A robot's counterbalance pulls through a rod, which draws three nested coil springs together inside a barrel. This part joins the rod's inner end to the springs. Heights run from the rod's end face, positive along the rod.

- Rod: 40 mm, with an M20 thread in its end; the screw's head is 30 mm across and 20 mm high.
- Outer spring: 246 mm outside, wire 23 mm. Middle spring: 190 mm, wire 18 mm.
- Inner spring: stands on a plastic guide with a 96 mm bore and a 144 mm flange.
- The two larger springs and the guide stand at −25 mm, and each must stay centred.
- Barrel: 254 mm bore; its lid lies at −44 mm, and nothing may touch it.
- Load: 30 kN in all, about 16 kN of it from the outer spring, rising and falling with every arm movement.
- Enclosed, lightly greased. 1000 needed each year.

Everything here is round about the rod, so I turn it from C45 steel, spring seats included. The disc is 246 mm across, which supports the whole outer coil and clears the barrel by 4 mm a side.

Under the springs it is 15 mm thick. Treated as a cantilever from the central boss, at 48 mm radius, it sees 1.46 kN m round 302 mm: 4840 N mm per mm, or 129 MPa. The real disc also carries load round its hoops, so that is cautious.

Rings 10 mm high stand inside the two larger springs, with 1 mm of play on diameter, and a 95.7 mm spigot centres the guide. The rod enters a socket 6 mm deep, which centres it while the M20 screw takes the pull at 30 000 / 245 = 122 MPa. The screw's head is sunk flush, so 4 mm stays free to the lid.

The model, in build123d:

```python
"""Spring piston. Heights run along the rod, whose end face lies at z = -184."""

import math
from collections import namedtuple
from build123d import *

Z = Vector(0, 0, 1)
CENTRE = [(0, 0)]
PITCH = {3: 0.5, 4: 0.7, 5: 0.8, 6: 1, 8: 1.25, 10: 1.5, 12: 1.75, 16: 2, 20: 2.5, 24: 3, 30: 2}
LEAD = 0.5  # lead-in chamfer
Seat = namedtuple("Seat", "name plane d top bottom spots inner mouth", defaults=(CENTRE, 0, None))  # round face or bore; mouth: height of a fit's lead-in
Groove = namedtuple("Groove", "name plane d top bottom bore spots", defaults=(CENTRE,))  # cut sideways, from a bore or a rim
Pocket = namedtuple("Pocket", "name plane circles top bottom")
Undercut = namedtuple("Undercut", "name plane circles top bottom bore")  # a pocket on the far side, cut through a bore
Spigot = namedtuple("Spigot", "name plane d top bottom outer spots", defaults=(CENTRE,))  # what stands when a shoulder is cut round it
Channel = namedtuple("Channel", "name plane circles top bottom width")  # a closed groove along an outline
Flanks = namedtuple("Flanks", "name plane circles top bottom sides")  # those sides of an outline, milled by the rim of a side cutter


def grown(circles, by):
    return [(x, y, r + by) for x, y, r in circles]


NOTCH_DRILL = 1.5
BARREL_REAR = -228
ROD_D = 40
ROD_REAR = BARREL_REAR + 44
PISTON_FACE = BARREL_REAR + 19
OUTER_SPRING = (23, 246, 8.5)
MIDDLE_SPRING = (18, 190, 11.5)
GUIDE_BORE = 96


def spring_seats(face):
    """A ring centres each of the two outer springs by its bore, and a spigot the inner one's guide."""
    outer, middle = (outside - 2 * wire - 1 for wire, outside, _ in (OUTER_SPRING, MIDDLE_SPRING))
    return [Spigot("middle spring seat", face, middle, SEAT_RING, 0, outer - 7), Spigot("inner spring seat", face, GUIDE_BORE - 0.3, SEAT_RING, 0, middle - 7)]


SEAT_R, SEAT_RING, OUTER_RING_R = OUTER_SPRING[1] / 2, 10, OUTER_SPRING[1] / 2 - OUTER_SPRING[0] - 0.5
PISTON = [(17, PISTON_FACE - 15), (SEAT_R, PISTON_FACE - 15, -1), (SEAT_R, PISTON_FACE, -1), (OUTER_RING_R, PISTON_FACE), (OUTER_RING_R, PISTON_FACE + SEAT_RING, -1),
          (40, PISTON_FACE + SEAT_RING), (36, ROD_REAR + 6, -3), (ROD_D / 2 + 0.05, ROD_REAR + 6, -LEAD), (ROD_D / 2 + 0.05, ROD_REAR), (11, ROD_REAR),
          (11, ROD_REAR - 20), (17, ROD_REAR - 20)]
PISTON_CUTS = spring_seats(Plane.XY.offset(PISTON_FACE))
ADD = Mode.ADD
CUT = Mode.SUBTRACT


def outline(circles):
    """The face inside a band laid anticlockwise round circles (x, y, r). A negative r is a hollow, and 0 a corner."""
    after = circles[1:] + circles[:1]
    ways = [math.atan2(b[1] - a[1], b[0] - a[0]) - math.acos((a[2] - b[2]) / math.dist(a[:2], b[:2])) for a, b in zip(circles, after)]
    touch = lambda c, way: (c[0] + c[2] * math.cos(way), c[1] + c[2] * math.sin(way))
    edges = []
    for k, (circle, following) in enumerate(zip(circles, after)):
        if circle[2]:
            sweep = (ways[k] - ways[k - 1]) % math.copysign(math.tau, circle[2])
            edges.append(Edge.make_three_point_arc(*(touch(circle, ways[k - 1] + sweep * t) for t in (0, 0.5, 1))))
        edges.append(Edge.make_line(touch(circle, ways[k]), touch(following, ways[k])))
    return Face(Wire(edges))


def band(circles, width):
    return Face(outline(grown(circles, width / 2)).outer_wire(), [outline(grown(circles, -width / 2)).outer_wire()])


def eased(profile):
    """Each corner (r, z, size) as its points: one if sharp, two for a chamfer (negative size), three for a fillet."""
    corners = []
    for before, (r, z, *size), after in zip(profile[-1:] + profile, profile, profile[1:] + profile[:1]):
        at = Vector(r, z)
        a, b = ((Vector(*p[:2]) - at).normalized() for p in (before, after))
        if not size:
            corners.append([at])
        elif size[0] < 0:
            corners.append([at - a * size[0], at - b * size[0]])
        else:
            half = math.acos(a.dot(b)) / 2
            corners.append([at + a * size[0] / math.tan(half), at + (a + b).normalized() * size[0] * (1 / math.sin(half) - 1),
                            at + b * size[0] / math.tan(half)])
    return corners


def turned(profile, plane=Plane.XY, mode=ADD):
    """Revolves a profile of (radius, height) about the plane's z."""
    corners, edges = eased(profile), []
    for points, following in zip(corners, corners[1:] + corners[:1]):
        if len(points) > 1:
            edges.append((Edge.make_line if len(points) == 2 else Edge.make_three_point_arc)(*points))
        edges.append(Edge.make_line(points[-1], following[0]))
    revolve(plane.location * Rot(90, 0, 0) * Face(Wire(edges)), Axis(plane.origin, plane.z_dir), mode=mode)


def tap_drill(d):
    return {8: 6.8, 12: 10.2}.get(d, d - PITCH[d])


def cutter(cut):
    """The (radius, height) outline of what a machined feature takes away."""
    r = cut.d / 2
    if isinstance(cut, Groove):
        mouth = cut.bore / 2 + math.copysign(1, cut.bore - cut.d)
        return [(mouth, cut.top), (r, cut.top), (r, cut.bottom), (mouth, cut.bottom)]
    if isinstance(cut, Seat):
        wall = [(r, cut.top + 0.1)] if cut.mouth is None else [(r + LEAD, cut.top + 0.1), (r + LEAD, cut.mouth), (r, cut.mouth - LEAD)]
        return [(cut.inner / 2, cut.top + 0.1), *wall, (r, cut.bottom), (cut.inner / 2, cut.bottom)]
    if isinstance(cut, Spigot):
        return [(r - LEAD, cut.top + 0.1), (cut.outer / 2, cut.top + 0.1), (cut.outer / 2, cut.bottom), (r, cut.bottom), (r, cut.top - LEAD), (r - LEAD, cut.top)]
    if cut.kind == "notch":
        return [(0, 0.1), (r + 0.1, 0.1), (NOTCH_DRILL / 2, NOTCH_DRILL / 2 - r), (NOTCH_DRILL / 2, -cut.depth), (0, -cut.depth)]
    hole = [(0, cut.top), (r, cut.top), (r, -cut.depth)]
    if cut.kind == "tapped":
        core, floor = tap_drill(cut.d) / 2, -cut.depth - 2 * PITCH[cut.d]
        return [*hole, (core, -cut.depth), (core, floor), (0, floor)]
    return [*hole, (0, -cut.depth)]


def machined(cuts):
    tools = []
    for cut in cuts:
        if isinstance(cut, Channel):
            tools.append(cut.plane.offset(cut.bottom).location * Solid.extrude(band(cut.circles, cut.width), Z * (cut.top + 0.1 - cut.bottom)))
        elif isinstance(cut, (Pocket, Undercut, Flanks)):
            tools.append(cut.plane.offset(cut.bottom).location * Solid.extrude(outline(cut.circles), Z * (cut.top + 0.1 * isinstance(cut, Pocket) - cut.bottom)))
        else:
            tool = Solid.revolve(Face(Wire.make_polygon([(r, 0, z) for r, z in cutter(cut)])), 360, Axis.Z)
            tools += [cut.plane.location * Pos(*spot) * tool for spot in cut.spots]
    if tools:
        add(tools, mode=CUT)


profile = PISTON
cuts = PISTON_CUTS
plane = Plane.XY

with BuildPart() as piece:
    turned(profile, plane)
    machined(cuts)

result = piece.part
```
